Eighty small free-running rollers sit round the wheels of each robot, so we need 1,600 of these a year. Your part is the body of one roller: it joins a soft tyre to its bearings.

From the roller's own axis and middle:
- two drawn-cup needle bearings, 9 mm outside and 9 mm long, are pressed in and run on a 5 mm pin;
- the roller's radius is 10 mm at its middle, and the tyre needs 4 mm of that;
- the roller turns between two plastic thrust washers whose faces are 19.8 mm apart, and needs some end play.

The tyre is moulded on and must not creep along the axis. A roller carries 142 N in steady running, with blows estimated near 1 kN at floor joints, and turns at up to 9,550 rpm. Dry indoor use.

At 1,600 a year a round part with one through bore is bar work: turned from 6061. Hard anodising gives the ends a surface that can run on the washers. The bore is plugged meanwhile: a coat of 0.03 mm grows by about half its thickness on each side, and would take 0.03 mm off a diameter that has a tolerance of only 0.015 mm.

The 4 mm tyre leaves a 12 mm outside diameter. A length of 19.5 mm gives 0.3 mm of end play. One straight bore of 8.98 mm is the press seat for both bearings, to R7, as thin drawn cups take their final shape from the seat. With each bearing sunk 0.3 mm, 0.9 mm remains between them. Chamfers of 0.3 mm lead them in.

Two grooves, 2 mm wide and 0.5 mm deep, lie 2.5 mm either side of the middle and lock the tyre along the axis. The wall is 1.5 mm, and 1.0 mm under the grooves.

CAD program (CadQuery, mm):

```python
"""Roller core. Hard anodised, with the bore plugged: its ends run on the thrust washers."""

import cadquery as cq

SMALL_CHAMFER = 0.3
CORE_L = 19.5
CORE_D = 12
CORE_GROOVE_D, CORE_GROOVE_W, CORE_GROOVE_Z = 11, 2, 2.5  # the grooves key the tread
NEEDLE_BEARING_OD = 9  # outside diameter, once pressed in
CORE_BORE = NEEDLE_BEARING_OD - 0.02

groove = (
    cq.Workplane("XY")
    .circle(CORE_D)
    .circle(CORE_GROOVE_D / 2)
    .extrude(CORE_GROOVE_W / 2, both=True)
)

core = (
    cq.Workplane("XY")
    .circle(CORE_D / 2)
    .circle(CORE_BORE / 2)
    .extrude(CORE_L / 2, both=True)
    .cut(groove.translate((0, 0, -CORE_GROOVE_Z)))
    .cut(groove.translate((0, 0, CORE_GROOVE_Z)))
    .edges(cq.selectors.RadiusNthSelector(0))
    .chamfer(SMALL_CHAMFER)  # one press seat for both bearings HK0509
)

result = core
```
